This piece bolts a 23 kg servo motor to its machine and carries the fixed shaft bearing. Distances run rearwards from the mounting face.
- Machine: spigot 110 j6, 3.5 mm high; four M10 screws on a 165 mm circle and four M8 threads on a 130 mm circle, all on the diagonals.
- Shaft seal: 52 mm outside, 7 wide, from 3.5 mm.
- Bearing: 62 mm outside, 16 wide, from 15 mm; 1265 N radial. A flat ring behind it clamps it with three M4 screws on a 74 mm circle. A circlip is fitted to the 30 mm shaft from the front, through the seal's seat.
- Housing: starts at 15 mm, bore 123 mm, eight M6 threads on a 140 mm circle, 15° either side of the diagonals.
- Winding: starts at 40 mm.

It runs near 95 °C in coolant splash. Motors stand 160 mm apart. Yearly need: 3,000.

Sections up to 15 mm thick suit gravity die casting in A356 better than pressure casting, which traps gas in them. Bearing seat and housing register both open to the rear, so one chucking can turn them together.

The plate is 140 mm square, which leaves about 6 mm outside the M10 holes. Counterbores 8.5 mm deep sink the M6 heads and washers below the mounting face. A recess inside the spigot thins the plate to 8 mm and leaves a nose round the seal. It also has a ledge over part of its wall and three shallow blind holes.

At 95 °C the aluminium seat outgrows the steel ring by about 0.05 mm, so the fit alone can't hold it. The hub therefore ends 0.15 mm short of the ring, and the clamp bears on the ring first. A web with a 46 mm bore forms the front shoulder and lets the circlip through. The register has an O-ring groove, and the M8 threads end blind.

CAD program (CadQuery, mm):

```python
"""Front flange."""

from math import cos, radians, sin, tan
import cadquery as cq

SLIP = 0.06
LEAD_IN = 0.5
PITCH = {2: 0.4, 3: 0.5, 4: 0.7, 5: 0.8, 6: 1, 8: 1.25, 16: 1}
CLEAR = {3: 3.4, 4: 4.5, 6: 6.6}
DRILL_POINT = 140
GLAND_DEPTH = 1.6
GLAND_WIDTH = 2.7
GLAND_FROM = 2.5
FLANGE, FLANGE_T, FLANGE_R, FLANGE_DRAFT = 140, 15, 12, 2
SPIGOT_D, SPIGOT_H = 110, 3.5
MOUNT_PCD, MOUNT_D = 165, 11
TAPPED_PCD, TAPPED_M, TAPPED_TAP = 130, 8, 9
TIE_PCD, TIE_ANGLES, TIE_M = 140, (30, 60, 120, 150, 210, 240, 300, 330), 6
TIE_SINK_D, TIE_SINK = 13.5, 8.5
RECESS_D, RECESS_FLOOR_D, RECESS_AT = 101, 98, 7
LEDGE_D, LEDGE_FROM, LEDGE_ARC = 90, -78, 98  # the thicker part of the recess wall
BLIND_PCD, BLIND_D, BLIND_DEPTH, BLIND_ANGLES = 66, 4.2, 4, (90, 210, 330)
NOSE_D, NOSE_ROOT_D = 57, 61
SEAL_D, SEAL_W, SEAL_AT = 52, 7, 3.5
WEB_BORE, HUB_D, HUB_BOSS_D = 46, 74, 11
REGISTER_D = 123
REGISTER_H = 8
REGISTER_BORE = 113
FRONT_BEARING, FRONT_BEARING_AT = (30, 38.7, 53.3, 62, 16, 11.1), 15
RETAINER_AT = FRONT_BEARING_AT + FRONT_BEARING[4]
HUB_AT = RETAINER_AT - 0.15  # the outer ring stands proud of the hub, so the retainer clamps it
RETAINER_PCD = 74
RETAINER_ANGLES = (30, 150, 270)
COVER_ANGLES = (45, 135, 225, 315)


def polar(r, angle):
    return r * cos(radians(angle)), r * sin(radians(angle))


def circle_of(pcd, angles):
    return [polar(pcd / 2, a) for a in angles]


def slope(angle):
    return tan(radians(angle))


def face_down(z):
    return cq.Workplane(cq.Plane(origin=(0, 0, z), xDir=(1, 0, 0), normal=(0, 0, -1)))


MOUNT_HOLES = circle_of(MOUNT_PCD, COVER_ANGLES)
TAPPED_HOLES = circle_of(TAPPED_PCD, COVER_ANGLES)
TIE_HOLES = circle_of(TIE_PCD, TIE_ANGLES)
BLIND_HOLES = circle_of(BLIND_PCD, BLIND_ANGLES)
RETAINER_HOLES = circle_of(RETAINER_PCD, RETAINER_ANGLES)
RETAINER_TAP = 10.7


def turned(points, arc=360):
    """A half section of (radius, z) points, revolved about z."""
    return cq.Workplane("XZ").polyline(points).close().revolve(arc, (0, 0, 0), (0, 1, 0))


def drill_depth(m, thread):
    return thread + 3 * PITCH[m]


def point_of(d):
    return d / 2 / slope(DRILL_POINT / 2)


def blind_hole(d, depth):
    """A drilled hole that runs upwards from its mouth."""
    return turned([(0, 0), (d / 2, 0), (d / 2, depth), (0, depth + point_of(d))]).val()


def tapped_hole(m, thread):
    """A tapped hole that runs downwards from its mouth."""
    core, depth = round(m - PITCH[m], 1), drill_depth(m, thread)
    return turned([(0, 0), (m / 2, 0), (m / 2, -thread), (core / 2, -thread), (core / 2, -depth),
                   (0, -depth - point_of(core))]).val()


def register(d, root, height):
    """A register with its O-ring groove and lead-in, from its root to its end."""
    r, floor = (d - SLIP) / 2, d / 2 - GLAND_DEPTH
    steps = [(r, 0), (r, GLAND_FROM), (floor, GLAND_FROM), (floor, GLAND_FROM + GLAND_WIDTH), (r, GLAND_FROM + GLAND_WIDTH),
             (r, height - LEAD_IN), (r - LEAD_IN, height)]
    return [(radius, root + z) for radius, z in steps]


def flange_plate():
    """The square plate, widest at its top face."""
    outline = cq.Sketch().rect(FLANGE, FLANGE).vertices().fillet(FLANGE_R)
    return (
        cq.Workplane("XY")
        .placeSketch(outline)
        .extrude(FLANGE_T, taper=FLANGE_DRAFT)
        .rotate((0, 0, 0), (1, 0, 0), 180)
        .translate((0, 0, FLANGE_T))
    )


def flange_ledge():
    rim = RECESS_D / 2
    wall = [(rim - 0.7, -SPIGOT_H + 1), (rim + 1, -SPIGOT_H + 1), (rim + 1, RECESS_AT + 1), (LEDGE_D / 2, RECESS_AT + 1),
            (LEDGE_D / 2 + 2.5, RECESS_AT - 2.5)]
    return turned(wall, LEDGE_ARC).rotate((0, 0, 0), (0, 0, 1), LEDGE_FROM)


RECESS_WALL = [(NOSE_D / 2, SEAL_AT), (NOSE_ROOT_D / 2, RECESS_AT), (RECESS_FLOOR_D / 2 - 1.5, RECESS_AT),
               (RECESS_FLOOR_D / 2, RECESS_AT - 1.5), (RECESS_D / 2, -SPIGOT_H)]
HUB_WALL = [(REGISTER_BORE / 2, FLANGE_T + REGISTER_H), (REGISTER_BORE / 2 - 0.5, FLANGE_T + 1.5), (REGISTER_BORE / 2 - 2, FLANGE_T),
            (HUB_D / 2 + 2.5, FLANGE_T), (HUB_D / 2 + 0.7, FLANGE_T + 1.8), (HUB_D / 2, HUB_AT)]


def flange_bosses():
    """Bosses on the hub for the retainer's screws."""
    boss = cq.Solid.makeCone(HUB_BOSS_D / 2, HUB_BOSS_D / 2 - 0.6, HUB_AT - FLANGE_T)
    return (
        cq.Workplane("XY", origin=(0, 0, FLANGE_T))
        .pushPoints(RETAINER_HOLES)
        .eachpoint(lambda loc: boss.moved(loc), useLocalCoordinates=True)
    )


def holes_at(plane, points, hole):
    return plane.pushPoints(points).eachpoint(lambda loc: hole.moved(loc), useLocalCoordinates=True)


seat = FRONT_BEARING[3] / 2
flange = flange_plate().cut(cq.Workplane("XY").circle(SPIGOT_D / 2 - 1).extrude(FLANGE_T))

# Spigot, recess, seal seat, bearing hub and register
flange = flange.union(
    turned([(SEAL_D / 2 + LEAD_IN, SEAL_AT), *RECESS_WALL, (SPIGOT_D / 2 - LEAD_IN, -SPIGOT_H),
            (SPIGOT_D / 2, -SPIGOT_H + LEAD_IN), (SPIGOT_D / 2, 0), *register(REGISTER_D, FLANGE_T, REGISTER_H), *HUB_WALL,
            (seat + LEAD_IN, HUB_AT), (seat, HUB_AT - LEAD_IN), (seat, FRONT_BEARING_AT),
            (WEB_BORE / 2, FRONT_BEARING_AT), (WEB_BORE / 2, SEAL_AT + SEAL_W), (SEAL_D / 2, SEAL_AT + SEAL_W),
            (SEAL_D / 2, SEAL_AT + LEAD_IN)])
)
flange = flange.union(flange_ledge()).union(flange_bosses())

flange = flange.copyWorkplane(face_down(0)).pushPoints(MOUNT_HOLES).hole(MOUNT_D, FLANGE_T)
flange = flange.cut(holes_at(face_down(0), TAPPED_HOLES, tapped_hole(TAPPED_M, TAPPED_TAP)))
flange = (
    flange.copyWorkplane(face_down(0))
    .pushPoints(TIE_HOLES)
    .cboreHole(CLEAR[TIE_M], TIE_SINK_D, TIE_SINK, FLANGE_T)
)
flange = flange.cut(
    holes_at(cq.Workplane("XY", origin=(0, 0, RECESS_AT)), BLIND_HOLES, blind_hole(BLIND_D, BLIND_DEPTH))
)
flange = flange.cut(
    holes_at(cq.Workplane("XY", origin=(0, 0, HUB_AT)), RETAINER_HOLES, tapped_hole(4, RETAINER_TAP))
)

result = flange
```
